This part closes the lower end of a single-acting lift cylinder on a forklift and stands it on the truck. The datum is the face on which it stands.

- Barrel above: 63.5 mm bore, 76.2 mm outside, to be welded on.
- Below: a spherical washer, 36 mm outside and 21 mm bore, in its seat, 11.2 mm high together; then a 38.1 mm foot plate with a 22 mm hole. A cap under the plate, held by an M8 screw, must keep the cylinder from lifting off, with 1 mm of play.
- Oil enters from the rear through a G1/2 port to ISO 1179-1, its axis 24 mm up. The sealing face needs 34 mm.
- The piston comes to rest on this part and must start again from there.
- Pressure to 18 MPa, thrust to 57 kN. Forty a year.

I turn the base in one piece from S355 bar, which welds well to the barrel. A 6 mm spigot of 63.3 mm centres the barrel and serves as the piston's stop. A pocket 40 mm wide and 2 mm deep in its top lets oil press on a piston that rests there.

A chamfer of 5 mm x 45° on the body's upper edge makes the groove for the barrel's weld. If body and barrel met square and flush, a weld from outside couldn't be trusted to reach deep into the 6.35 mm wall, yet 57 kN pulls at it when the piston meets its upper stop. Welded full, the groove gives about 1120 mm² and 51 MPa. Inside it the barrel still has 1.35 mm of flat face to stand on.

Downward, a 20 mm pin reaches through washer and foot. At 50.25 mm it is 1 mm longer than the stack, which gives the cap its play, and its end is tapped M8. Pin and standing face are turned in one chucking, so they are square to each other. On the washer's 671 mm², 57 kN makes 85 MPa.

The body is 54 mm high, room for the port. A flat milled 33.5 mm from the axis is about 36 mm wide and high, enough for the sealing face. From the port a 12 mm way meets a 14 mm bore that comes down from the top.

The part in CadQuery (millimetres):

```python
"""Cylinder base."""

from math import cos, radians, sqrt, tan
import cadquery as cq

T38 = 38.1
G12 = 20.955
PORT_DEPTH = 18
BARREL_D = 76.2
BORE = 63.5
BALL_R = 27
BALL_BORE = 21
BALL_H = 6.3
CUP_MOUTH = 31
CUP_H = 7.5
BALL_CENTRE = CUP_H - CUP_MOUTH / 2 * tan(radians(30)) + BALL_R / cos(radians(30))
SEAT_H = BALL_CENTRE - sqrt(BALL_R ** 2 - (BALL_BORE / 2) ** 2) + BALL_H
PILOT_PIN_D = 20
END_FLOAT = 1
BASE_H = 54
SPIGOT_H = 6
WELD_GROOVE = 5  # chamfer under the barrel's square end, welded full
BASE_PIN_L = SEAT_H + T38 + END_FLOAT
PORT_H, PORT_FLAT, PORT_FLAT_H = 24, 33.5, 36  # ISO 1179-1 port: its flat, so far from the axis, takes the 34 mm sealing face
GALLERY_D, OIL_WAY_D, OIL_WAY_L = 14, 12, 42
START_POCKET = 40, 2  # lets the oil under a piston that sits on its stop


def oil_way(top, d, depth):
    """A drilled passage with the drill's point."""
    tip = d / 2 / tan(radians(70))
    return turned((0, top), (d / 2, top), (d / 2, top - depth), (0, top - depth - tip))


def turned(*points):
    """A half section in (radius, z), about z."""
    return cq.Workplane("XZ").polyline(points).close().revolve(360, (0, 0, 0), (0, 1, 0))


def make_cylinder_base():
    r, pin, spigot, top = BARREL_D / 2, PILOT_PIN_D / 2, BORE / 2 - 0.1, BASE_H + SPIGOT_H
    base = turned((0, -BASE_PIN_L), (pin - 1, -BASE_PIN_L), (pin, 1 - BASE_PIN_L), (pin, 0), (r - 1, 0), (r, 1),
                  (r, BASE_H - WELD_GROOVE), (r - WELD_GROOVE, BASE_H), (spigot, BASE_H), (spigot, top - 1), (spigot - 1, top), (0, top))
    pin_hole = cq.Workplane("XY", origin=(0, 0, -BASE_PIN_L)).circle(8 / 2).extrude(20)
    pocket_d, pocket_depth = START_POCKET
    pocket = cq.Workplane("XY", origin=(0, 0, top)).circle(pocket_d / 2).extrude(-pocket_depth)
    base = base.cut(pin_hole).cut(pocket).cut(oil_way(top, GALLERY_D, OIL_WAY_L))

    port = cq.Workplane("YZ", origin=(PORT_FLAT, 0, PORT_H))
    return (
        base
        .cut(port.rect(BARREL_D, PORT_FLAT_H).extrude(r))
        .cut(port.circle(G12 / 2).extrude(-PORT_DEPTH))
        .cut(port.circle(OIL_WAY_D / 2).extrude(-PORT_FLAT))
    )


result = make_cylinder_base()
```
